- Holds the clamp of a 17 mm cable bundle inside a robot's hollow upper arm. The bundle twists at the elbow, so its clamp has to sit well down the arm to leave it free length.
- Datum: midway between two M6 threads, 16 mm apart, in a milled seat 34 mm wide. The seat ends 9 mm down the arm from the threads.
- The clamp's M6 × 12 screw sits 150 mm down the arm from the datum, on the centreline, its head facing away from the seat.
- The arm's wall is 18 mm behind the seat's plane there.
- Allow a 50 N jerk at the clamp, in any direction.
- Dry inside, 0 to 45 °C. The edges lie beside cables.
- 400 needed each year.

A flat strip does this job: the seat and the clamp's foot are parallel, and the wall behind is far enough away for the screw's end. It is laser-cut from 4 mm S235, 30 mm wide and 167 long.

The weakest section runs through the two 6.6 mm holes, where 16.8 mm of width is left. A 50 N jerk at 150 mm gives 7.5 N m there and 167 MPa, under the steel's 235.

The clamp's thread is tapped straight into the strip. Four turns of M6 are enough for a cable clamp, and no loose nut has to be held inside the arm. The screw's end comes out 6 mm behind, well clear of the wall.

Corners have 7 mm radii, and the piece is tumbled before zinc plating so its edges don't cut the cables.

CAD program (build123d, mm):

```python
"""Harness bracket. The brief's datum lies at (0, 164, 1072); y points out of the seat, and z up the arm toward the elbow."""

import math
from dataclasses import dataclass, replace
from build123d import *

X = Vector(1, 0, 0)
Y = Vector(0, 1, 0)
UPPER_ARM = 1150
STOCK = 3
PITCH = {3: 0.5, 4: 0.7, 5: 0.8, 6: 1, 8: 1.25, 10: 1.5, 12: 1.75, 16: 2, 20: 2.5}
CLEARANCE = {3: 3.4, 4: 4.5, 5: 5.5, 6: 6.6, 8: 9, 10: 11, 12: 13.5, 16: 17.5, 20: 24}
HEAD = {3: 5.5, 4: 7, 5: 8.5, 6: 10, 8: 13, 10: 16, 12: 18, 16: 24, 20: 30}
WASHER = {6: 1.6, 12: 2.5, 16: 3, 20: 3}
CLAMP_WALL = 3
CLAMP_EAR = 12
ARM_BUNDLE = 17


@dataclass
class Bore:
    """A round cut, from `above` over the point `at` to `depth` under it. `way` points out of the metal. The lead-in lies `mouth` under `at`."""
    at: Vector
    way: Vector
    d: float
    depth: float
    name: str
    above: float = STOCK + 1
    cored: bool = False
    lead_in: float = 0
    mouth: float = 0

    @property
    def fit(self):
        """A bearing seat is drawn in the middle of its band, the others at their nominal size."""
        return "H7" if self.name.endswith("pilot") else {"bearing seat": "js7", "seal seat": "H8"}.get(self.name)


@dataclass
class Flank:
    """A wall cut with the side of the end mill. `at` lies in the middle of its foot, and `out` points out of it."""
    at: Vector
    way: Vector
    out: Vector
    wide: float
    high: float
    name: str


@dataclass
class Holes:
    """Like holes, of the kind drill, tap, ream or flat (a spot face or counterbore)."""
    spots: list
    way: Vector
    d: float
    depth: float
    kind: str = "drill"
    above: float = 0
    countersink: float = 0

    def from_behind(self, thickness):
        return replace(self, spots=[Vector(p) - self.way * thickness for p in self.spots], way=-self.way)


@dataclass
class Screws:
    """Like screws. The spots lie on the tapped face, the heads bear `grip` further along `way`."""
    spots: list
    way: Vector
    size: int
    length: int
    grip: float

    def on(self, plane):
        spots = [plane.from_local_coords(tuple(Vector(p))) for p in self.spots]
        return replace(self, spots=spots, way=plane.from_local_coords(tuple(self.way)) - plane.origin)

    def heads(self):
        return [Vector(p) + self.way * self.grip for p in self.spots]

    def seats(self):
        """The same screws without their washers."""
        return replace(self, grip=self.grip - WASHER[self.size])

    def tapped(self, depth=0, above=0):
        return Holes(self.spots, self.way, self.size, depth or self.length - self.grip + 2 * PITCH[self.size], "tap", above)

    def tapped_through(self, thickness):
        return self.tapped(thickness + 2.5 * PITCH[self.size])

    def cleared(self, depth=0):
        return Holes(self.heads(), self.way, CLEARANCE[self.size], depth or self.grip + 1)

    def spot_faced(self, above, d=0):
        return Holes(self.heads(), self.way, d or math.ceil(HEAD[self.size] + 1.5), 0, "flat", above)

    def countersunk(self):
        return replace(self.cleared(), countersink=2.25 * self.size)

    def passage(self, depth):
        """The grease way behind a plug."""
        return Holes(self.spots, self.way, 0.75 * self.size, depth)

    def seat_faced(self, above, d):
        """A spot face on the tapped face itself."""
        return Holes(self.spots, self.way, d, 0, "flat", above)


@dataclass
class Rebate:
    """The step round an opening, for a foam ring that the cover squeezes by a third as it seats on metal."""
    opening: Face
    at: float
    way: Vector
    wide: float = 7
    deep: float = 2

    @property
    def axis(self):
        return X if self.way.X else Y

    @property
    def floor(self):
        return level(self.axis, self.at - self.deep * self.way.dot(self.axis))


@dataclass
class Clamp:
    """A rubber-lined clamp round a bundle of diameter d. `way` points out of its seat, and its screw stands to the `side`."""
    at: Vector
    way: Vector
    side: Vector
    d: float
    rise: float = 0

    @property
    def plane(self):
        return Plane(self.at, x_dir=self.side, z_dir=self.way)

    @property
    def bracket(self):
        """The heel of the angle that carries it."""
        return Plane(self.screw().spots[0] - self.plane.y_dir * self.rise, x_dir=-self.way, z_dir=self.plane.y_dir)

    def screw(self):
        return Screws([self.at + self.side * (self.d / 2 + CLAMP_EAR) - self.way * (self.d / 2 + CLAMP_WALL)], self.way, 6, 12, 2)


BRACKET_Y, BRACKET_T, BRACKET_END = 164, 4, UPPER_ARM - 228  # the bracket carries its clamp down the arm, which leaves the bundle the length to twist in
ARM_END_CLAMP = Clamp(Vector(-ARM_BUNDLE / 2 - CLAMP_EAR, BRACKET_Y + BRACKET_T + CLAMP_WALL + ARM_BUNDLE / 2, BRACKET_END), Y, X, ARM_BUNDLE)
BRACKET_SCREWS = Screws([(x, BRACKET_Y, UPPER_ARM - 78) for x in (-8, 8)], Y, 6, 16, BRACKET_T)


def rounded(corners, r=0):
    """A polygon with rounded corners; a third number in a corner is its own radius."""
    anticlockwise = sum(a[0] * b[1] - a[1] * b[0] for a, b in zip(corners, [*corners[1:], corners[0]])) > 0
    with BuildSketch() as sketch:
        Polygon(*[c[:2] for c in corners[::1 if anticlockwise else -1]], align=None)
        for u, v, *own in corners:
            if radius := own[0] if own else r:
                fillet(sketch.vertices().sort_by_distance((u, v, 0))[0], radius)
    return sketch.face()


def oblong(u0, v0, u1, v1, r=0):
    return rounded([(u0, v0), (u1, v0), (u1, v1), (u0, v1)], r)


def grown(face, by):
    return Face(face.outer_wire().offset_2d(by))


def level(axis, at):
    """The sketch plane square to an axis: (y, z) for X, (x, z) for Y, (x, y) for Z."""
    return Plane.YZ.offset(at) if axis is X else Plane.XZ.offset(-at) if axis is Y else Plane.XY.offset(at)


def prism(axis, face, low, high, mode=Mode.ADD):
    extrude(level(axis, low) * face, high - low, dir=axis, mode=mode)


def rod(at, way, d, start, end):
    return Solid.make_cylinder(d / 2, end - start, Plane(Vector(at) + way * start, z_dir=way))


def turn(profile, plane=Plane.XY, mode=Mode.ADD):
    """Revolves corners (radius, height) about the plane's z axis."""
    revolve(plane.location * (Plane.XZ * rounded(profile)), Axis(plane.origin, plane.z_dir), mode=mode)


def cutter(cut):
    """What a machined feature takes away."""
    if isinstance(cut, Holes):
        cones = [Solid.make_cone(cut.countersink / 2, 0, cut.countersink / 2, Plane(Vector(p), z_dir=-cut.way)) for p in cut.spots if cut.countersink]
        return [rod(p, cut.way, cut.d, -cut.depth, cut.above) for p in cut.spots] + cones
    if isinstance(cut, Rebate):
        band = grown(cut.opening, cut.wide) - grown(cut.opening, min(cut.wide - 8, -1))
        return [Solid.extrude(cut.floor * band.face(), cut.way * cut.deep)]
    if isinstance(cut, Bore):
        r, c = cut.d / 2, cut.lead_in
        mouth = [(r, -cut.mouth - c), (r + c, -cut.mouth), (r + c, cut.above)] if c else [(r, cut.above)]
        with BuildPart() as tool:
            turn([(0, -cut.depth), (r, -cut.depth), *mouth, (0, cut.above)], Plane(cut.at, z_dir=cut.way))
        return [tool.part]
    if isinstance(cut, Flank):
        return [Solid.extrude(Plane(cut.at, x_dir=cut.out, z_dir=cut.way) * oblong(0, -cut.wide / 2, 4 * STOCK, cut.wide / 2), cut.way * cut.high)]
    plane = Plane(cut.a, z_dir=cut.way)
    far = plane.to_local_coords(Vector(cut.b))
    return [Solid.extrude(plane * oblong(0, 0, far.X, far.Y, cut.r), cut.way * cut.above)]


def machine(*cuts):
    for cut in cuts:
        add(cutter(cut), mode=Mode.SUBTRACT)


def plate(axis, face, low, thickness, *cuts):
    with BuildPart() as piece:
        prism(axis, face, low, low + thickness)
        machine(*cuts)
    return piece.part


BRACKET_THREAD = ARM_END_CLAMP.screw().tapped_through(BRACKET_T)

result = plate(Y, oblong(-15, BRACKET_END - 10, 15, UPPER_ARM - 71, 7), BRACKET_Y, BRACKET_T, BRACKET_SCREWS.cleared(), BRACKET_THREAD)
```
